Twenty-six magnets, 3.2 mm wide and 15 long, need a ring round them that holds them and closes their magnetic circuit. Their backs lie at a radius of 18.97 mm and they give about 0.9 T. With the ring's open end as zero, they reach from 1.6 to 16.6. At the other end an aluminium cap enters with a 38.04 mm spigot, 2.1 long, and its 39.6 mm rim stops the ring at 19.5; the joint passes on 0.35 N m. A fixed lip of 37.2 mm reaches 0.5 into the open end. The ring is the outside of the motor, used in dry rooms, and must stay within 44 mm. 2,000 a year.

Flux decides the wall. Half of each magnet's flux turns along the ring, so 0.8 mm carries 1.6 × 0.9/0.8 = 1.8 T. That is about what mild steel takes, and more wall would mainly add mass at the largest radius. Aluminium would not carry the flux at all.

The ring is turned from S235 tube, with bore and outside in one chucking, since a thin wall with an offset bore would saturate on one side. The 38 mm bore leaves 0.03 for glue behind the magnets and 0.4 round the fixed lip. On the spigot it has 0.04 of interference; even if the ring took all the stretch, 0.04/38 × 206,000 = 217 MPa stays under the 235 MPa yield. Chamfered mouths of 0.2 lead the spigot in. Paint keeps rust off.

The model, in OpenSCAD:

```openscad
// Rotor ring. Steel yoke of the magnets; z = 0 at the running gap.

$fn = 192;

BODY_D = 39.6;
RING_L = 19.5;
BODY_R = BODY_D / 2;
EDGE = 0.1;
SEAM_CHAMFER = 0.25;  // the ring's edge against the cap
RING_BORE = 38;
RING_MOUTH = 0.2;

module ring() {
    bore_r = RING_BORE / 2;
    rotate_extrude()
        polygon([
            [bore_r + RING_MOUTH, 0],
            [BODY_R - EDGE, 0],
            [BODY_R, EDGE],
            [BODY_R, RING_L - SEAM_CHAMFER],
            [BODY_R - SEAM_CHAMFER, RING_L],
            [bore_r + RING_MOUTH, RING_L],
            [bore_r, RING_L - RING_MOUTH],
            [bore_r, RING_MOUTH]
        ]);
}

ring();
```
